A choker's band is a row of identical links at 1.0 mm pitch, showing close chevron seams. Hidden steel staples join them. Design the link.

- It fits an end cap 7.1 mm wide and 3.0 mm high inside, and has domed faces.
- Datum: on the centreline, 0.13 mm ahead of the link, x forward, y sideways. All staples are symmetrical, 0.35 mm thick, with arms 0.9 mm high at 35° to x.
- Staple A holds the link's front by heads 1.75 mm high, inner corners at x −0.84, y ±1.20. Behind each is a neck 1.25 mm high, 0.3 mm long.
- A enters from behind, spread, heads between y 1.60 and 2.13, then closes. It must not work back out.
- Staple B pulls forward from inside: a web 0.85 mm wide, front face at x −0.70.
- Pull 30 N; each link turns 2.5° in the band's plane.
- Sweat.
- 16.75 million a year.

Nearly 17 million links a year means presswork: a cup blanked, drawn, trimmed and pierced from annealed 316 strip, which stands sweat. At 0.3 mm it fills staple A's neck.

The floor's flanks lie at 35°, square to the arms, so the heads bear flat. The rim follows the same wave 0.75 mm behind, which leaves a 0.25 mm seam. A turn of 2.5° closes 0.15 mm of it at the band's edge.

Two windows flank a 0.8 mm spoke, which staple B's web pulls on; its edges may yield locally. Outward, each window has a slot 1.0 mm high for the arms, a 1.35 mm seat for the neck and a 1.85 mm gate for the head, with 0.05 mm play above and below. A closed neck can't enter the slot, so the opposite head can't reach its gate.

Each head carries 30 / (2 × cos 35°) = 18.3 N on two strips of 0.2 × 0.35 mm, or 131 MPa.

The model, in CadQuery:

```python
"""Casing."""

from math import cos, radians, sin, tan
import cadquery as cq

BAND_W, BAND_T, CROWN, EDGE_R = 7.0, 3.0, 0.3, 0.9
PITCH = 1.0
RIM = 0.75
FLANK, TROUGH_Y = 35, 2.45
CREST_R, NOTCH_R, TROUGH_R, NOSE_R = 0.6, 0.4, 1.5, 0.45
STRIP, SPOKE_W, SLOT_H, WINDOW_R = 0.3, 0.8, 1.0, 0.1
SEAT_H, SEAT_RAMP, GATE_Y, GATE_W, GATE_H = 1.35, 0.1, 1.55, 0.65, 1.85
ARM_R = 0.35
WEB_W = 0.85
WEB_PLAY = 0.05
NECK_L = STRIP
WEB_X = -PITCH - SPOKE_W / 2 * tan(radians(FLANK)) - STRIP / cos(radians(FLANK)) - WEB_PLAY
ARM_L = -(WEB_X + ARM_R) * cos(radians(FLANK)) - WEB_W / 2 * sin(radians(FLANK))
SEAT_Y = WEB_W / 2 + ARM_R * cos(radians(FLANK)) + (ARM_L - NECK_L) * sin(radians(FLANK))


def oval(inset):
    """The band's section: two domed faces and rounded edges."""
    y, z = BAND_W / 2, BAND_T / 2 - CROWN
    section = (
        cq.Workplane("YZ", origin=(-BAND_T, 0, 0))
        .moveTo(-y, z)
        .threePointArc((0, BAND_T / 2), (y, z))
        .lineTo(y, -z)
        .threePointArc((0, -BAND_T / 2), (-y, -z))
        .close()
        .val()
    )
    section = section.fillet2D(EDGE_R, section.Vertices())
    if inset:
        section = section.offset2D(-inset)[0]
    return cq.Workplane("YZ").add(section).toPending()


def chevron(crest_r, inset=0):
    """All that lies behind the wave, seen from above."""
    depth = TROUGH_Y * tan(radians(FLANK))
    plan = (
        cq.Workplane("XY", origin=(0, 0, -BAND_T))
        .polyline([(0, 0), (-depth, TROUGH_Y), (0, 2 * TROUGH_Y), (-BAND_W, 2 * TROUGH_Y),
                   (-BAND_W, -2 * TROUGH_Y), (0, -2 * TROUGH_Y), (-depth, -TROUGH_Y)])
        .close()
        .val()
    )
    troughs = [v for v in plan.Vertices() if abs(abs(v.Y) - TROUGH_Y) < 1e-6]
    plan = plan.fillet2D(TROUGH_R, troughs)
    crest = min(plan.Vertices(), key=lambda v: abs(v.Y))
    plan = plan.fillet2D(crest_r, [crest])
    if inset:
        plan = plan.offset2D(-inset, "intersection")[0]
    return cq.Workplane("XY").add(plan).toPending()


def casing_form(inset):
    """The solid that the cup's outside (inset 0) or inside encloses."""
    return (
        chevron(CREST_R, inset)
        .extrude(2 * BAND_T)
        .intersect(oval(inset).extrude(2 * BAND_T))
        .edges()
        .filter(lambda e: e.BoundingBox().xmin > 0.1 - BAND_T)
        .fillet(NOSE_R - inset)
    )


def stepped(*steps):
    """The corners of a window, from each step's start, end and height."""
    upper = [(u, height / 2) for start, end, height in steps for u in (start, end)]
    return [(u, -v) for u, v in upper] + upper[::-1]


WINDOW = stepped((SPOKE_W / 2, SEAT_Y - SEAT_RAMP, SLOT_H), (SEAT_Y, GATE_Y, SEAT_H), (GATE_Y, GATE_Y + GATE_W, GATE_H))

outside, inside = casing_form(0), casing_form(STRIP)
notch = chevron(NOTCH_R).extrude(2 * BAND_T).translate((-RIM, 0, 0))
window = (
    cq.Workplane("YZ", origin=(-BAND_T, 0, 0))
    .polyline(WINDOW)
    .close()
    .extrude(2 * BAND_T)
    .edges("|X")
    .fillet(WINDOW_R)
)

result = outside.cut(notch).cut(inside).cut(window).cut(window.mirror("XZ"))
```
